One colour lamp sits under the opaque black ABS cover of a small indoor drone. This part brings its light out as an even stripe along the nose and closes the slot there.

Measure from the floor below the aircraft's middle, in mm, with z up and the nose toward -y.

- Slot: 15 x 1.8 with round ends, centred at (0, -21.3), cut straight up through a 0.95 wall.
- Cover's outer surface on the centreline: z 25.8 at y -32 (extended past the nose), 29.7 at y -24, 32.2 at y -16. The stripe must lie flush with it.
- Inner face of the nose wall: about y -29.3 at the slot's height.
- Lamp: at (0, -22.6) on a board whose top is at z 23.4. It shows any colour.
- It must not be pushed out or in by a finger, or come loose in a 1.5 m fall.
- 50,000 a year; the mould opens in a straight line.

A single lamp a few millimetres below a 15 mm slot would show as a bright dot through clear plastic. I mould the window in milky PC, which spreads the light and passes every colour; how even the ends look must be tested.

The strip is 14.84 x 1.64 mm, so it has 0.08 mm of play all round, and its top follows the cover's arch. Below it a brim 3.6 mm wide and 1 mm thick laps 0.9 mm under the wall on each side. The brim stops a finger from pushing the strip outward and gives the cement its area; against a push inward the cement holds alone.

The brim is set back 0.9 mm from the slot's centre. Lapped under the slot's front end as well, it would run into the nose wall. Its underside follows the arch too, which keeps the thickness even and gives the mould one smooth parting face.

CAD program (CadQuery, mm):

```python
"""Lamp window."""

import math
import cadquery as cq

COLLAR_Z = 15
SHELL = 0.95
RIM_Z = 22.7
ROOF_X = (0, 2.5, 4.4, 5.5, 6.3, 7.1, 8.1, 10, 17, 25)
ROOF = {  # y: the roof's height at each ROOF_X; the spine steps down to the wings in a crease
    -32: (25.8, 25.5, 24.8, 24.2, 23.7, 23.3, 23.0, 22.7, 21.8, 21.2),
    -24: (29.7, 29.4, 28.6, 27.8, 27.0, 26.3, 25.9, 25.4, 23.6, 21.8),
    -16: (32.2, 32.0, 31.3, 30.5, 29.6, 28.8, 28.4, 27.8, 25.5, 22.8),
    -8: (33.6, 33.4, 32.8, 32.1, 31.3, 30.5, 30.1, 29.5, 27.3, 24.1),
    0: (34.0, 33.8, 33.3, 32.7, 32.0, 31.3, 30.9, 30.3, 28.0, 24.6),
    8: (33.7, 33.5, 32.9, 32.3, 31.6, 30.8, 30.1, 29.2, 26.1, 22.9),
    16: (32.4, 32.2, 31.6, 31.0, 30.4, 29.7, 28.9, 27.6, 24.2, 21.5),
    24: (30.0, 29.8, 29.2, 28.7, 28.2, 27.7, 27.0, 25.8, 22.8, 20.8),
    32: (25.4, 25.2, 24.7, 24.3, 24.0, 23.6, 23.2, 22.4, 21.0, 20.2)}
WINDOW_Y, WINDOW_L, WINDOW_W = -21.3, 15, 1.8
WINDOW_PLAY, BRIM_W, BRIM_L, BRIM_Y, BRIM_T = 0.08, 3.6, 14.4, -20.4, 1  # its brim is cemented under the roof


def roof(inset):
    """All that lies under the canopy's arched spine and falling wings, less a wall of that thickness."""
    stations, sections = list(ROOF), []
    for k, y in enumerate(stations):
        before, after, row = stations[max(k - 1, 0)], stations[min(k + 1, len(stations) - 1)], []
        for i, x in enumerate(ROOF_X):
            a, b = max(i - 1, 0), min(i + 1, len(ROOF_X) - 1)
            along = (ROOF[after][i] - ROOF[before][i]) / (after - before)
            across = (ROOF[y][b] - ROOF[y][a]) / (ROOF_X[b] - ROOF_X[a]) if x else 0
            drop = inset * math.hypot(1, along, across) / (1 + across ** 2)
            row.append((x + drop * across, ROOF[y][i] - drop))
        points = [(-x, z) for x, z in row[:0:-1]] + row
        section = (
            cq.Workplane("XZ", origin=(0, y, 0))
            .spline(points, parameters=[-x for x in ROOF_X[:0:-1]] + list(ROOF_X))
            .lineTo(points[-1][0], COLLAR_Z)
            .lineTo(points[0][0], COLLAR_Z)
            .close()
        )
        sections.append(section.val())
    return cq.Workplane(obj=cq.Solid.makeLoft(sections))


def strip(y, length, width):
    """An upright bar with round ends, along the nose."""
    return (
        cq.Workplane("XY", origin=(0, y, RIM_Z))
        .slot2D(length, width, 90)
        .extrude(ROOF[0][0] - RIM_Z)
    )


def window_outside():
    """The lamp window's strip and brim, before their underside is cut."""
    pane = strip(WINDOW_Y, WINDOW_L - 2 * WINDOW_PLAY, WINDOW_W - 2 * WINDOW_PLAY).intersect(roof(0))
    brim = strip(BRIM_Y, BRIM_L, BRIM_W).intersect(roof(SHELL))
    return pane.union(brim)


result = window_outside().cut(roof(SHELL + BRIM_T))
```
